A small classroom robot car steers by running its left and right wheels at different speeds, so its tyres must grip smooth dry floors while being dragged sideways, and must carry the axle 33 mm above the floor. Measured from the wheel's centre, the rigid rim has on each side a seat of 47 mm diameter from 8.5 to 11.4 mm off the mid-plane, then a lip of 51 mm diameter out to 13 mm, with a well of 44.6 mm between the seats; the nearest motor part beside the tyre stands 15 mm inboard of the mid-plane, and there are 20 mm free outboard. Each tyre takes 8.3 N at worst and up to 0.1 N·m of drive when a pupil holds the wheel, is put on its rim by hand without glue, and is needed 80,000 times a year.

Grip, and fitting by hand over a lip, both call for rubber. Natural rubber is moulded between four tread segments and stripped off its core while warm.

An axle height of 33 mm gives an outside diameter of 66. The tyre is a hollow shell, with 2 mm of rubber under a 0.9 mm deep tread, so it can flex and uses little material. It is about 27 mm wide, which leaves over 1 mm to the motor.

Two inward beads sit behind the rim's lips. Their bore is 45.8 mm on a 47 mm seat, a stretch of 2.6 %, and friction there passes on the drive. Whether that holds 0.1 N·m when dusty is to be tested. To pass the 51 mm lip a bead stretches by 11 %, which a hand can manage.

The tread is a maze of blocks in 24 repeats, with edges both along and across the tyre. The crown drops 0.4 mm toward rounded shoulders.

CAD program (CadQuery, mm):

```python
"""Tyre."""

import cadquery as cq

TYRE_D = 66
TYRE_W = 27
TREAD_REPEATS, TREAD_DEPTH, TYRE_WALL, CROWN_DROP, SHOULDER_R, BEAD_GRIP = 24, 0.9, 2, 0.4, 2.8, 0.6
RIM_D = 51
RIM_W = 26
RIM_WALL = 1.5
SEAT_R = 23.5


def both_sides(half):
    """A section (r, z) from its upper half."""
    return half + [(u, -v) for u, v in reversed(half)]


def tread_blocks(plane):
    """One repeat of the maze, u across the tyre and v round it: a shoulder block and a hook, and the same turned about."""
    edge = TYRE_W / 2 + 1
    shoulder = [(edge, 3.6), (7.9, 3.6), (6.5, 2.2), (6.5, -2.2), (7.9, -3.6), (edge, -3.6), (edge, -0.5), (10.1, -0.5), (10.1, 0.5), (edge, 0.5)]
    horseshoe = [(11.6, 2.6), (8.3, 2.6), (7.6, 1.9), (7.6, -1.9), (8.3, -2.6), (11.6, -2.6), (11.6, -1.6), (8.7, -1.6), (8.7, 1.6), (11.6, 1.6)]
    hook = [(-1.4, 0.55), (2.1, 0.55), (2.1, -2.6), (4.1, -3.4), (5.4, -2.2), (5.4, 2.7), (4.4, 3.75), (-1.4, 3.75)]
    slit = [(-0.4, 1.65), (3.2, 1.65), (3.2, -1.8), (4.3, -1.8), (4.3, 2.1), (3.8, 2.65), (-0.4, 2.65)]
    blocks = cq.Workplane(plane)
    for s in (1, -1):
        for shape in (shoulder, horseshoe, hook, slit):
            blocks = blocks.polyline([(s * u, s * v) for u, v in shape]).close()
    return blocks


r, z, lip_r, lip_z = TYRE_D / 2, TYRE_W / 2, RIM_D / 2, RIM_W / 2 - RIM_WALL
root, inner = r - TREAD_DEPTH, r - TREAD_DEPTH - TYRE_WALL
# sidewall with two fine rings, and a bead behind the rim's lip
wall = [(lip_r + 2.4, z - 0.1), (lip_r + 2.1, z + 0.1), (lip_r + 1.7, z - 0.15), (lip_r + 1.2, z - 0.15), (lip_r + 0.9, z), (lip_r + 0.05, z - 0.6),
        (lip_r + 0.05, lip_z + 0.1), (SEAT_R - BEAD_GRIP, lip_z - 0.1), (SEAT_R - BEAD_GRIP, lip_z - 2.1), (lip_r + 0.8, lip_z - 2), (lip_r + 2, z - 2.3)]
outer, lining = [(root, z - 3.6), (root - 1.1, z - 1.2), (root - 2.6, z - 0.1)], [(inner - 1, z - 2.6), (inner, z - 4.2)]

# slightly domed running face, with rounded shoulders
crown = [(r, (z + 0.1) / 3), (r - CROWN_DROP, z + 0.1)]
band = both_sides(crown + [(r - 3.6, z + 0.1), (r - 3.9, z - 0.7), (root - 1.4, z - 1.7), (root - 0.3, z - 3.8)])
band_section = (
    cq.Sketch()
    .polygon(band + band[:1])
    .vertices(">>X[-2]")
    .fillet(SHOULDER_R)
    .reset()
    .vertices(">X")
    .fillet(20)
    .reset()
)
tread_band = cq.Workplane("XZ").placeSketch(band_section).revolve(360, (0, 0), (0, 1))
repeat = (
    tread_blocks(cq.Plane(origin=(0, r - 6, 0), xDir=(0, 0, 1), normal=(0, 1, 0)))
    .extrude(7)
    .intersect(tread_band)
)

tread = cq.Workplane("XY")
for i in range(TREAD_REPEATS):
    tread.add(repeat.rotate((0, 0, 0), (0, 0, 1), (i + 0.5) * 360 / TREAD_REPEATS))

tyre = (
    cq.Workplane("XZ")
    .polyline(both_sides(outer + wall + lining))
    .close()
    .revolve(360, (0, 0), (0, 1))
    .union(tread)
)

result = tyre
```
